This part carries the stepper motor that drives a winder's traverse through a toothed belt, and it sets the belt's tension. The datum is the motor axis in its middle position.

- Motor: NEMA 23, 57 mm square, spigot 38.1 × 1.6, four holes on a 47.14 mm square. M4 × 10 screws come from the motor's side through its 5 mm flange.
- Frame: a 10 mm steel plate with a window 62 wide and 68 high round the motor. It has four M4 threads at 39 mm to each side and 20 mm above and below.
- The motor body lies in the window; its shaft points away from the frame.
- The driven pulley is 75 mm higher and 30 mm to one side. The motor must shift 3 mm up and down.
- Belt pull is up to about 80 N.
- 500 a year.

The window is larger than the motor, so a flat plate has to bridge it and slide on the frame. I cut it by laser from 4 mm S235, tap it and zinc it.

It measures 94 × 62 mm, which leaves 8 mm beyond the frame's screws at each side. Those screws pass through upright slots of 10.5 × 4.5 mm, which give the 3 mm of shift each way. The driven pulley lies mostly above the motor, so an upright shift changes the belt's length almost fully.

The motor's spigot sits in a 38.3 mm hole and keeps the shaft in place while the screws are tightened. The four motor holes are tapped M4 in the plate itself. Its 4 mm gives a thread as long as the screw is thick, and the 10 mm screws reach right through it. No nuts are needed on the belt side.

CAD program (CadQuery, mm):

```python
"""Stepper plate."""

import cadquery as cq


def corners(w, h, about=(0, 0)):
    return [(about[0] + i * w / 2, about[1] + j * h / 2) for j in (-1, 1) for i in (-1, 1)]


CLEAR = {3: 3.4, 4: 4.5, 5: 5.5, 6: 6.6, 8: 9}
STEPPER_HOLES = corners(47.14, 47.14)
STEPPER_SPIGOT = 38.1
STEPPER_PLATE_T = 4
STEPPER_SLOTS = corners(78, 40)


plate = (
    cq.Workplane("XY")
    .box(94, 62, STEPPER_PLATE_T, centered=(True, True, False))
    .edges("|Z")
    .fillet(3)
    .faces(">Z")
    .workplane(origin=(0, 0, 0))
    .hole(STEPPER_SPIGOT + 0.2)  # NEMA 23 mount
    .pushPoints(STEPPER_HOLES)
    .hole(4)
    .pushPoints(STEPPER_SLOTS)
    .slot2D(CLEAR[4] + 6, CLEAR[4], 90)
    .cutThruAll()
)

result = plate
```
